- Job: joins the end stop of an armature tester to the back of a vertical steel upright.
- Datum: x from the upright's back face, heights from the machine's base plate, y from the middle plane.
- Upright: 20 wide, M4 threads right through its 12 mm at heights 164 and 176.
- Stop bar: 20 wide, lies on top at height 191 and runs away from the upright. Its two M4 screws come down at x 6.5, y ±5, and reach 6.4 below that face.
- Load: up to 5 N along x, at height 215.
- The upright can be lowered by 20, and the foot behind it rises to 124: nothing below 144.
- Oily workshop; 60 a year.

Five newtons at 45 mm above the screws is only 0.23 N m, so screw room sets the sizes, not strength. The block is milled from C45 bar, 13 × 20 × 34 mm, and nickel plated against the workshop air.

13 mm puts the bar's screws in the middle of the thickness, with 4.5 mm of steel on each side of the thread. The M4 threads are 7.5 mm deep, enough for the 6.4 mm that the screws reach.

The two screws into the upright sit in counterbores 4.4 mm deep, so their heads are below the surface. The steel left under the heads is 8.6 mm, and an M4 × 16 then takes 7.4 mm of thread in the upright. The upper counterbore ends just short of the drilled points of the threads above it. The lower edge, at 157, stays 13 mm above the foot when the upright is right down.

CAD program (build123d, mm):

```python
"""Stop block."""

from build123d import *

UP = (0, 0, 1)
RIGHT = (1, 0, 0)
BACK = (0, 1, 0)
BOTH = (-1, 1)
HANGING = (Align.CENTER, Align.CENTER, Align.MAX)
PITCH = {3: 0.5, 4: 0.7, 5: 0.8, 6: 1, 8: 1.25, 10: 1.5, 12: 1.75}
TAP_DRILL = {3: 2.5, 4: 3.3, 5: 4.2, 6: 5, 8: 6.8, 10: 8.5, 12: 10.2}
CLEARANCE = {3: 3.4, 4: 4.5, 5: 5.5, 6: 6.6, 8: 9}
COUNTERBORE = {3: 6, 4: 7.5, 6: 11}
HEAD_SINK = 4.4  # counterbore of an M4 cap screw
DRILL_POINT = 0.3  # length of a 118 degree point, in diameters
STOP_W = 20
STOP_BLOCK_L, STOP_BLOCK_BOTTOM = 13, 157
STOP_BLOCK_SCREWS_H = (164, 176)
STOP_BAR_BOTTOM = 191
STOP_SCREW_Y, STOP_THREAD_L = 5, 7.5


def at(point, axis=UP, x_dir=None):
    """The place whose z axis points along axis."""
    return Location(Plane(point, x_dir=x_dir or (BACK if abs(axis[0]) == 1 else RIGHT if axis[0] == 0 else UP), z_dir=axis))


def across(width):
    return -width / 2, width / 2


def block(x, y, z, mode=Mode.ADD):
    """A box between two values on each axis."""
    with Locations((min(x), min(y), min(z))):
        Box(abs(x[1] - x[0]), abs(y[1] - y[0]), abs(z[1] - z[0]), align=Align.MIN, mode=mode)


def bore(points, face, d, depth):
    """Flat-bottomed or through holes in the face that looks along face."""
    with Locations(*[at(p, face) for p in points]):
        Cylinder(d / 2, depth, align=HANGING, mode=Mode.SUBTRACT)


def drill(points, face, d, depth):
    """Blind holes that end in the drill's point."""
    bore(points, face, d, depth)
    with Locations(*[at(p, face) * Pos(0, 0, -depth) for p in points]):
        Cone(0, d / 2, DRILL_POINT * d, align=HANGING, mode=Mode.SUBTRACT)


def tap(points, face, m, depth):
    """Blind tapped holes, drilled three pitches deeper than the thread."""
    bore(points, face, m, depth)
    drill(points, face, TAP_DRILL[m], depth + 3 * PITCH[m])


def counterbore(points, face, m, through, sink):
    bore(points, face, CLEARANCE[m], through)
    bore(points, face, COUNTERBORE[m], sink)


with BuildPart() as part:
    block((0, STOP_BLOCK_L), across(STOP_W), (STOP_BLOCK_BOTTOM, STOP_BAR_BOTTOM))
    counterbore([(STOP_BLOCK_L, 0, z) for z in STOP_BLOCK_SCREWS_H], RIGHT, 4, STOP_BLOCK_L, HEAD_SINK)
    tap([(STOP_BLOCK_L / 2, s * STOP_SCREW_Y, STOP_BAR_BOTTOM) for s in BOTH], UP, 4, STOP_THREAD_L)

result = part.part
```
